The rear weapon of a table-top combat robot is a toothed disc that scrapes and cuts whatever touches it.

- It turns at 970 rpm on a level axis 49.5 mm above the table. The contest allows 6.1 m/s at the teeth.
- Shaft: 11.96 mm diameter, standing 4 mm out of a hub with a flat face, 28 mm across flats.
- Drive: a brass tongue on the hub's face, 6.4 mm wide and 5 mm long, lying 9 to 12 mm from the axis.
- An M6 bolt in the shaft's end clamps the disc to the hub through an 18 mm washer.
- A slip clutch limits the torque to 2 N m.
- The teeth strike aluminium and steel bodywork.
- One for the machine.

Table and rule both limit the diameter: below 99 mm to clear the table, and below 120 mm to stay under 6.1 m/s at 970 rpm. At 90 mm the teeth clear the table by 4.5 mm and run at 4.6 m/s.

Teeth that hit steel bodywork need to be hard, so the disc is laser-cut from 450 HB wear plate, which needs no heat treatment afterwards. There are 18 teeth, about 7 mm deep, with a face hooked 8° forward and ground for a clean edge. The 1.5 mm gullet radius avoids a sharp root.

The rim is 7 mm thick. Both faces are turned back to leave a 5 mm web out to 74 mm, so only the teeth's tips rub in a cut. The web is 1 mm thicker than the shaft's 4 mm stub, so the bolt clamps the disc and not the shaft.

A notch beside the 12 mm bore takes the tongue with 0.2 mm of play across. At 2 N m the tongue pushes with 2 / 0.0105 = 190 N on 15 mm², or 13 MPa.

CAD program (FreeCAD, mm):

```python
"""Disc."""

import math
import FreeCAD as App
import Part
from FreeCAD import Vector

AXLE_D = 12
DISC_D = 90
DISC_RIM = 7
DISC_WEB = 5
DISC_DISH = 74
DISC_TEETH = 18
TOOTH_DEPTH = 7
TOOTH_GULLET = 1.5
TOOTH_LAND = 1.5
TOOTH_RAKE, TOOTH_RELIEF = 8, 10
HEX_HUB = 28
DOG_WIDTH = 6.5
DOG_HEIGHT = 5
DOG_TONGUE = 3
DOG_PLAY = 0.1
DOG_SEAT = HEX_HUB / 2 - DOG_HEIGHT  # from the axis to the near side of the hub's tongue


def polar(radius, degrees):
    angle = math.radians(degrees)
    return Vector(radius * math.cos(angle), radius * math.sin(angle), 0)


def disc_outline(z, height):
    """Hooked teeth with a ground face, a relieved land and a round gullet; the bore has a notch for the dog."""
    tip = DISC_D / 2
    edge = Vector(tip, 0, 0)
    tooth = [edge - polar(TOOTH_DEPTH + 1, -TOOTH_RAKE), edge, edge + polar(TOOTH_LAND, 90 + TOOTH_RELIEF)]
    points = []
    for k in range(DISC_TEETH):
        turn = App.Rotation(Vector(0, 0, 1), 360 * k / DISC_TEETH)
        points += [turn.multVec(point) + Vector(0, 0, z) for point in tooth]
    outline = Part.Face(Part.makePolygon(points + points[:1])).extrude(Vector(0, 0, height))

    gullets = [e for e in outline.Edges
               if e.BoundBox.ZLength > height / 2
               and math.hypot(e.CenterOfMass.x, e.CenterOfMass.y) < tip - 1]
    outline = outline.makeFillet(TOOTH_GULLET, gullets)

    bore = Part.makeCylinder(AXLE_D / 2, height + 2, Vector(0, 0, z - 1))
    length, width = DOG_SEAT + DOG_TONGUE + DOG_PLAY, DOG_WIDTH + DOG_PLAY
    notch = Part.makeBox(length, width, height + 2, Vector(-length, -width / 2, z - 1))
    return outline.cut(bore).cut(notch)


flare = (DISC_RIM - DISC_WEB) / 2
disc = disc_outline(-flare, DISC_RIM)

# both faces are relieved, so that only the tips rub
dish_r, rim_r = DISC_DISH / 2, (DISC_D - 1) / 2
disc = disc.cut(Part.makeCone(rim_r, dish_r, flare, Vector(0, 0, -flare)))
disc = disc.cut(Part.makeCone(dish_r, rim_r, flare, Vector(0, 0, DISC_WEB)))

result = disc
Part.show(result)
```
